A gloved hand carries a 4.4 kg hydrogen cylinder by this part, and pushes it home with up to 70 N. The same part then locks the cylinder's tail in the drone.

Start from the cylinder's rear boss, 44 mm across, with two M4 threads 14 mm above and below the axis. When docked, a spring presses the part's end against a catch bar 49 mm behind the boss. A lip on the bar reaches 6 mm toward the cylinder, with its underside 7.5 mm above the axis; above the lip, a 45° slope leads the part forward as the tail is lowered. A metal shelf lies 9.5 mm below the axis. An upright 5 mm lock pin passes 37 mm behind the boss. A drifting landing puts 200 N on that pin. There are 150 mm of width. 100 a year, outdoors.

The part joins a flat foot, a grip and a catch in one body, at 100 a year, so I print it in PA12 powder; it needs no mould.

Between lip and shelf there are 17 mm. A bow 12 mm thick, centred on the axis, leaves 1.5 mm under the lip and 3.5 mm over the shelf. It is 126 mm wide, which leaves 12 mm free on each side, with a 110 x 27 mm opening for four gloved fingers: a large hand is about 95 mm broad and its glove adds 10 mm, so an 80 mm opening would be 25 mm too narrow. The grip bar is 9 mm deep. If a jerk triples the weight to 130 N, it bends with 130 x 110 / 8 / 162 = 11 MPa, which PA12 carries easily. The foot's strips between disc and side posts, 24 x 5 mm, bend more: 65 x 37 / 2 / 100 = 12 MPa, and 100 x 37 / 2 / 100 = 19 MPa when a landing pulls 200 N at the pin. PA12 breaks at about 45 MPa, so they hold; only as wide as the bow's 12 mm, they would see 37 MPa in that landing. They stop 11 mm short of the posts: from there the bow thickens into its corners, and its own 12 mm see about 14 MPa at most.

A 5 mm thick disc on the boss takes the two screws in 4.5 mm holes.

An 18 mm wide nose reaches back to the catch bar at 49 mm. Its lower edge has a 5 mm chamfer that rides down the slope. A 5.6 mm hole takes the lock pin with room for its balls to be drawn through; bearing is 200 / (5 x 12) = 3.3 MPa.

The part in CadQuery (millimetres):

```python
"""Handle. z = 0 lies on the rear boss; y points down."""

import cadquery as cq

UP = (True, True, False)
SIDES = (1, -1)
CLEAR = {3: 3.4, 4: 4.5}
TANK_DOME = 85
TANK_TO = 130
BOSS_D = 44
BOSS_L = 15
TANK_REAR = TANK_TO + TANK_DOME + BOSS_L
HANDLE_W, HANDLE_L, HANDLE_BAR, HANDLE_T, HANDLE_NOSE, HANDLE_FOOT, HANDLE_SCREWS = 126, 41, 9, 12, 8, 5, 28
HANDLE_STRIP_W, HANDLE_STRIP_L = 24, 88  # the foot beside the disc, up to the bow's rounded corners
CATCH_Y = TANK_REAR + HANDLE_L + HANDLE_NOSE
LOCK_Y = CATCH_Y - 12
LOCK_EYE = 5.6

window = (
    cq.Workplane("XY", origin=(0, 0, HANDLE_FOOT))
    .box(HANDLE_W - 16, HANDLE_T, HANDLE_L - HANDLE_BAR - HANDLE_FOOT, centered=UP)
    .edges("|Y")
    .fillet(10)
)
bow = (
    cq.Workplane("XY")
    .box(HANDLE_W, HANDLE_T, HANDLE_L, centered=UP)
    .edges("|Y")
    .fillet(16)
    .cut(window)
    .faces("<Y or >Y")
    .edges()
    .chamfer(1.2)
)

strip = cq.Workplane("XY").box(HANDLE_STRIP_L, HANDLE_STRIP_W, HANDLE_FOOT, centered=UP)
disc = cq.Workplane("XY").circle(BOSS_D / 2).extrude(HANDLE_FOOT)
nose = (
    cq.Workplane("XY", origin=(0, 0, HANDLE_L - 2))
    .box(18, HANDLE_T, HANDLE_NOSE + 2, centered=UP)
    .edges(">Z and >Y")
    .chamfer(5)  # rides down the bar's lead-in
)

screws = (
    cq.Workplane("XY")
    .pushPoints([(0, s * HANDLE_SCREWS / 2) for s in SIDES])
    .circle(CLEAR[4] / 2)
    .extrude(HANDLE_FOOT, both=True)
)
lock_eye = (
    cq.Workplane("XZ", origin=(0, 0, LOCK_Y - TANK_REAR))
    .circle(LOCK_EYE / 2)
    .extrude(HANDLE_T, both=True)
)

handle = bow.union(strip).union(disc).union(nose).cut(screws).cut(lock_eye)

result = handle
```
